Two beam sections of a floor track meet end to end on site, and your part ties them together, one on each side. The beam is a square steel tube, 200 mm high with an 8 mm wall and 16 mm corner radii. Datum: the joint line at mid-height of the side wall. The tubes have M8 threads at 65 and 190 mm either side of the joint, in rows at -48, 0 and +48.

When the carriage hits the far stop, the joint may see a 13 kN pull along the beam; the anchored feet take the tipping. A passing carriage, 1,370 N, bends the joint between feet 840 apart. The nearest bracket on the wall is 327 from the joint. Painted surroundings, coolant mist. 240 a year.

Twelve M8 positions are given, so outline and thickness are mine. The tube's side is flat for 200 - 2 × 16 = 168 mm; I make the plate 136 high, which keeps it off the corner radii and leaves 20 mm from the outer rows to the edge. At 500 long it has 60 mm beyond the last column and clears the bracket by 77.

The pull is shared by two plates with six screws on each side of the joint: 13,000 / 12 = 1.1 kN a screw. The carriage gives 1,370 × 840 / 4 = 288 N m, or 144 N m a plate. Through a hole column, with a section modulus of about 29,600 mm³, that is 5 MPa. So 12 mm of S235 is there for stiffness across the joint, not for strength.

Laser cutting makes the outline, and the holes are drilled 9 mm, which leaves room to align the sections before tightening. Then it is painted.

The part in build123d (millimetres):

```python
"""Splice plate."""

from collections import namedtuple
from functools import cache
from build123d import *

DOWN = (0, 0, -1)
RIGHT = (1, 0, 0)
FAR = (0, 1, 0)
PITCH = {3: 0.5, 4: 0.7, 5: 0.8, 6: 1, 8: 1.25, 10: 1.5, 12: 1.75, 16: 2}
CLEAR = {3: 3.4, 4: 4.5, 5: 5.5, 6: 6.6, 8: 9, 10: 11, 12: 13.5, 16: 18}
LEAD_IN = 0.5
SPLICE_L, SPLICE_H, SPLICE_T = 500, 136, 12
SPLICE_COLUMNS, SPLICE_ROWS = (65, 190), (-48, 0, 48)


def facing(point, z_dir, x_dir=None):
    """A place at a point with its z axis along a direction."""
    return Plane(point, x_dir or (FAR if z_dir[0] else RIGHT), z_dir).location


def shape(points):
    """A face through corners (x, y) or (x, y, radius)."""
    face = Face(Wire.make_polygon([p[:2] for p in points]))
    for p in points:
        if p[2:] and p[2]:
            face = face.fillet_2d(p[2], [face.vertices().sort_by_distance((*p[:2], 0))[0]])
    return face


Holes = namedtuple("Holes", "kind d depth points way blind fine", defaults=(DOWN, False, 0))


def pitch_of(h):
    return h.fine or PITCH[h.d]


def pilot(h):
    """Diameter and depth of the drilling under a tapped or reamed hole."""
    if h.kind == "tap":
        return round(h.d - pitch_of(h) + 0.01, 1), h.depth + 3 * pitch_of(h)
    return (round(h.d - (0.2 if h.d <= 13 else 0.5), 1), h.depth + 1.5) if h.kind == "ream" else (h.d, h.depth)


def holes(patterns):
    for h in patterns.values():
        r = h.d / 2
        profile = [(0, 0), (r + LEAD_IN, 0), (r, LEAD_IN), (r, h.depth)] if h.kind == "seat" else [(0, 0), (r, 0), (r, h.depth)]
        if h.blind:
            d, depth = pilot(h)
            profile += [(d / 2, h.depth), (d / 2, depth)] * (d < h.d) + [(0, depth + 0.3 * d)]
        else:
            profile += [(0, h.depth)]
        with Locations([facing(p, h.way) for p in h.points]):
            add(Solid.revolve(Plane.XZ * shape(profile), 360, Axis.Z), mode=Mode.SUBTRACT)


def splice_holes(y):
    return [(y + way * column, row) for way in (-1, 1) for column in SPLICE_COLUMNS for row in SPLICE_ROWS]


SPLICE_HOLES = {"screws": Holes("drill", CLEAR[8], SPLICE_T, [(y, z, SPLICE_T) for y, z in splice_holes(0)])}


@cache
def make_splice_plate():
    with BuildPart() as plate:
        with BuildSketch():
            RectangleRounded(SPLICE_L, SPLICE_H, 6)
        extrude(amount=SPLICE_T)
        holes(SPLICE_HOLES)
    return plate.part


result = make_splice_plate()
```
